Forty robots a year need a case round two wrist gear pairs, which also carries the forearm's roll reducer. Take the roll axis and the case's rear face as datum. Behind lies a motor plate, 324 mm wide, from 138 mm below the axis to 230 above. Eight M10 screws pass through it at radius 123 mm (0, 180, 240, 300°), (±148, 134) and (±67, 215), with two 8 mm dowels at (±144, 92).

Two 205 mm gears turn on the axis, and 105 mm pinions at (±67, 134), all within 44 mm of the rear face. The reducer's flange bears 85 mm ahead: pilot 215 mm, twelve M8 on 238 mm. Brackets need six M8 on top, 35 mm either side at 22, 52 and 72 mm, and one M8 on the left flank at height 115, 22 mm ahead. The load is 200 kg hanging 1.2 m in front, and 3.2 kN m of torque. Grease must stay in.

The case has flat faces, round bores and no undercuts, so it is milled from an aluminium block from both sides. At 40 a year a pattern would save little. It takes the motor plate's outline, which leaves one flush joint.

The gear room is 53 mm deep, 9 mm past the last gear, and leaves a front wall of 32 mm. That wall takes the reducer's M8 threads, 18 mm deep, and resists the tilt of the hanging load. Round each pinion the room is 116 mm wide, for 5.5 mm of clearance.

Four of the M10 screws lie partly under the reducer's flange. All eight heads are therefore sunk 43 mm from the front, and go in before the reducer. One dowel has a round hole and the other a slot along the line between them, so their spacing cannot bind. Grease enters through the front wall above the reducer and leaves by a threaded port underneath.

CAD program (CadQuery, mm):

```python
"""Gear case. z runs forward along the roll axis from the elbow's axis, so that the rear face lies at z = 190; x points to the robot's left and y up."""

import math
import cadquery as cq

PITCH = {3: 0.5, 4: 0.7, 5: 0.8, 6: 1, 8: 1.25, 10: 1.5, 12: 1.75, 16: 2, 20: 2.5}
CLEARANCE = {3: 3.4, 4: 4.5, 5: 5.5, 6: 6.6, 8: 9, 10: 11, 12: 13.5, 16: 17.5, 20: 22}
TAP_DRILL = {3: 2.5, 4: 3.3, 5: 4.2, 6: 5, 8: 6.8, 10: 8.5, 12: 10.2, 16: 14, 20: 17.5}
COUNTERBORE = {4: 8, 5: 10, 6: 11, 8: 15, 10: 18, 12: 20, 16: 26, 20: 40}
PLAY = 0.05
DOWEL_SLOT = 2  # where something else sets a dowel's distance, it lies in a slot this much longer than wide
PORT_THREAD = 18  # how deep a grease port is tapped
LEAD_IN = 0.8
R4_PILOT, R4_CASE_PCD, R4_CASE_N, R4_CASE_M = 215, 238, 12, 8
CASE_X = 190
CASE_WALL_X = 243
CASE_FACE_X = 275
WRIST_MODULE = 2.5
WRIST_TEETH = (80, 40)
WRIST_MOTOR_ANGLE = 63.4
WRIST_CENTRES = WRIST_MODULE * sum(WRIST_TEETH) / 2
CASE_R, CASE_W, CASE_TOP, CASE_CORNER = 138, 324, 230, 45
CASE_DOWELS, CASE_DOWEL_DEPTH, CASE_STUD = [(144, 92), (-144, 92)], 12, (115, 212)
CASE_DRAIN_X = 215
TOP_SCREWS_X, BAR_SCREWS, GUARD_SCREWS = (212, 242, 262), (70, -70), (70, -70)


def polar(r, angle, about=(0, 0)):
    return about[0] + r * math.cos(math.radians(angle)), about[1] + r * math.sin(math.radians(angle))


def circle(pcd, count, start=0.0):
    return [polar(pcd / 2, start + 360 * k / count) for k in range(count)]


def band(plane, *circles):
    """The outline of a band drawn round circles (x, y, r), which are listed anticlockwise."""
    following = circles[1:] + circles[:1]
    ends = []
    for (x0, y0, r0), (x1, y1, r1) in zip(circles, following):
        ends.append(math.degrees(math.atan2(y1 - y0, x1 - x0) - math.acos((r0 - r1) / math.hypot(x1 - x0, y1 - y0))))
    x, y, r = circles[0]
    plan = plane.moveTo(*polar(r, ends[-1], (x, y)))
    for k, ((x, y, r), (x1, y1, r1)) in enumerate(zip(circles, following)):
        middle = ends[k - 1] + (ends[k] - ends[k - 1]) % 360 / 2
        plan = plan.threePointArc(polar(r, middle, (x, y)), polar(r, ends[k], (x, y)))
        plan = plan.lineTo(*polar(r1, ends[k], (x1, y1)))
    return plan.close()


def tapped(body, m, at, depth, on):
    """Blind threads down from the workplane, with the tap drill's run-on and point."""
    core, end = TAP_DRILL[m] / 2, depth + 2 * PITCH[m]
    hole = (
        cq.Workplane("XZ")
        .polyline([(0, 0), (m / 2, 0), (m / 2, -depth), (core, -depth), (core, -end), (0, -end - 0.6 * core)])
        .close()
        .revolve(360, (0, 0), (0, 1))
        .val()
    )
    return body.copyWorkplane(on).pushPoints(at).cutEach(lambda loc: hole.moved(loc), True)


WRIST_MOTORS = [polar(WRIST_CENTRES, WRIST_MOTOR_ANGLE), polar(WRIST_CENTRES, 180 - WRIST_MOTOR_ANGLE)]  # roll, bend
CASE_BOLTS = [polar(123, a) for a in (0, 180, 240, 300)] + [(148, 134), (-148, 134), (67, 215), (-67, 215)]
CASE_TOP_SCREWS = [(TOP_SCREWS_X[0], y / 2) for y in BAR_SCREWS] + [(x, y / 2) for x in TOP_SCREWS_X[1:] for y in GUARD_SCREWS]

rear = cq.Workplane("XY", origin=(0, 0, CASE_X))
front = cq.Workplane("XY", origin=(0, 0, CASE_FACE_X))
top = cq.Workplane(cq.Plane(origin=(0, CASE_TOP, 0), xDir=(0, 0, 1), normal=(0, 1, 0)))
side = cq.Workplane("YZ", origin=(CASE_W / 2, 0, 0))
bottom = cq.Workplane("XZ", origin=(0, -CASE_R, 0))

corner_x, corner_y = CASE_W / 2 - CASE_CORNER, CASE_TOP - CASE_CORNER
case = band(
    rear,
    (0, 0, CASE_R),
    (corner_x, 110, CASE_CORNER),
    (corner_x, corner_y, CASE_CORNER),
    (-corner_x, corner_y, CASE_CORNER),
    (-corner_x, 110, CASE_CORNER),
).extrude(CASE_FACE_X - CASE_X)

room_depth = CASE_WALL_X - CASE_X
room = (
    cq.Workplane("XY", origin=(0, 0, CASE_X))
    .circle(R4_PILOT / 2 + 1)
    .extrude(room_depth)
    .pushPoints(WRIST_MOTORS)
    .circle(58)
    .extrude(room_depth)
    .pushPoints([(0, WRIST_MOTORS[0][1] - 10)])
    .rect(2 * WRIST_MOTORS[0][0], 80)
    .extrude(room_depth)
)
case = case.cut(room)

# the reducer's seat, with a lead-in at its mouth
seat = (
    cq.Workplane("XZ")
    .polyline([
        (0, CASE_FACE_X),
        (R4_PILOT / 2 + LEAD_IN, CASE_FACE_X),
        (R4_PILOT / 2, CASE_FACE_X - LEAD_IN),
        (R4_PILOT / 2, CASE_X),
        (0, CASE_X),
    ])
    .close()
    .revolve(360, (0, 0), (0, 1))
)
case = case.cut(seat)

case = (
    case.copyWorkplane(front)
    .pushPoints(CASE_BOLTS)
    .cboreHole(CLEARANCE[10], COUNTERBORE[10], CASE_FACE_X - (CASE_X + 42))
)

# for two dowels that are pressed into the other piece: a slot along the line between them, and a reamed hole
case = (
    case.copyWorkplane(rear)
    .pushPoints(CASE_DOWELS[:1])
    .slot2D(DOWEL_SLOT + 8 + PLAY, 8 + PLAY)
    .cutBlind(CASE_DOWEL_DEPTH)
)
case = case.copyWorkplane(rear).pushPoints(CASE_DOWELS[1:]).circle(8 / 2).cutBlind(CASE_DOWEL_DEPTH)

case = tapped(case, R4_CASE_M, circle(R4_CASE_PCD, R4_CASE_N, 180 / R4_CASE_N), 18, front)
case = tapped(case, 8, CASE_TOP_SCREWS, 18, top)
case = tapped(case, 8, [CASE_STUD], 12, side)

case = case.copyWorkplane(front).pushPoints([(0, 150)]).hole(10, CASE_FACE_X - CASE_WALL_X)  # grease port
case = (
    case.copyWorkplane(bottom)
    .pushPoints([(0, CASE_DRAIN_X)])
    .cboreHole(TAP_DRILL[10], 10, PORT_THREAD, CASE_R - R4_PILOT / 2)
)  # and its drain, tapped M10 for its plug

result = case
```
